An outdoor 33 kV fuse cutout has a bracket on the end of each of its two insulators. It carries a contact assembly and a cable lug; a copper strip on its inner face takes the current.

Distances run from the line where the two outer faces meet. The legs stand at 131° to each other.
- Insulator leg: end face 49 mm across on the outer side, two M8 bolts at 16 and 44 mm, which must also locate the bracket against twist.
- Same leg: an M10 carriage bolt at 117 mm, tightened from one side; a second M10 lug bolt anywhere from 74 to 87 mm.
- Contact leg: M10 bolt at 38 mm, its head held elsewhere, and a 5 mm rivet at 55 mm.
- Worst load: the falling fuse holder puts an estimated 94 Nm of bending into the contact leg.
- Rain and salt for decades.
- 12,000 a year.

The bending blow sets the section. A 40 x 8 mm flat bar of S235 is weakest beside the M8 hole next to the bend, where 31.6 mm of width remain. There it would fold at 31.6 × 8² / 4 × 235 = 119 Nm, so 94 Nm takes only its skin past yield. A 6 mm bar would fold at 67 Nm.

Flat bar needs no edge trimming: it is pierced, cropped and bent once through 49° on a 10 mm inside radius, then galvanised. Two holes are drilled instead of pierced. The nearest M8 hole is only 3.6 mm clear of the bend, less than half the bar's thickness, and bending would pull it oval; it is drilled between bending and galvanising, in a jig that locates on the other M8 hole. The rivet hole is narrower than the bar is thick, and would soon break a punch.

The M8 holes are a close 8.4 mm, to key the bracket against twist. The lug hole at 117 mm is an 11 mm square that holds the carriage bolt's neck, so one spanner is enough. The second lug position is a slot, 24 x 11 mm. On the contact leg the M10 hole is round, and the rivet hole is 5.4 mm to leave room for zinc. The legs end at 132 and 63 mm, past their last holes.

The part in OpenSCAD (millimetres):

```openscad
// Terminal bracket.

$fn = 96;

M8_HOLE = 8.4;
M10_HOLE = 11;
SQUARE = 11;  // holds the square neck of a DIN 603 M10 bolt
SQUARE_R = 1;
RIVET_HOLE = 5.4;
BOLT_PITCH = 28;
BAR_T = 8;
BAR_R = 10;
BRACKET_W = 40;
BRACKET_BEND = 49;
BRACKET_LEG = 63;
BRACKET_KNEE = 30;
BRACKET_TAIL = 102;
TERMINAL_AT = 87;  // the terminal and the slot both take the bolt of an M10 cable lug
SLOT_AT = 50.5;
SLOT_L = 24;
BOLT_X = 38;
RIVET_X = 55;

eps = 0.01;
BEND_STEPS = 24;

function polar(r, angle) = r * [cos(angle), sin(angle)];

// the insulator's seat on a bracket
module tail() {
    rotate([0, 0, 180 - BRACKET_BEND])
        translate([BRACKET_KNEE, 0, 0])
            rotate([90, 0, 0])
                children();
}

// The edge view of the bent strip.
module strip() {
    outer_r = BAR_R + BAR_T;
    centre = [outer_r * tan(BRACKET_BEND / 2), outer_r];
    tail_end = polar(BRACKET_KNEE + BRACKET_TAIL, 180 - BRACKET_BEND);
    across = polar(BAR_T, 90 - BRACKET_BEND);

    polygon(concat(
        [tail_end],
        [for (i = [0 : BEND_STEPS])
            centre + polar(outer_r, -90 - BRACKET_BEND * (1 - i / BEND_STEPS))],
        [[BRACKET_LEG, 0], [BRACKET_LEG, BAR_T]],
        [for (i = [0 : BEND_STEPS])
            centre + polar(BAR_R, -90 - BRACKET_BEND * i / BEND_STEPS)],
        [tail_end + across]
    ));
}

module terminal_holes() {
    for (side = [-1, 1])
        translate([side * BOLT_PITCH / 2, 0])
            circle(d = M8_HOLE);

    hull()
        for (side = [-1, 1])
            translate([SLOT_AT + side * (SLOT_L - M10_HOLE) / 2, 0])
                circle(d = M10_HOLE);

    translate([TERMINAL_AT, 0])
        offset(r = SQUARE_R)
            square(SQUARE - 2 * SQUARE_R, center = true);
}

module leg_holes() {
    translate([BOLT_X, 0])
        circle(d = M10_HOLE);
    translate([RIVET_X, 0])
        circle(d = RIVET_HOLE);
}

module bracket() {
    difference() {
        linear_extrude(height = BRACKET_W, center = true)
            strip();

        tail()
            translate([0, 0, -eps])
                linear_extrude(height = BAR_T + 2 * eps)
                    terminal_holes();

        rotate([-90, 0, 0])
            translate([0, 0, -eps])
                linear_extrude(height = BAR_T + 2 * eps)
                    leg_holes();
    }
}

bracket();
```
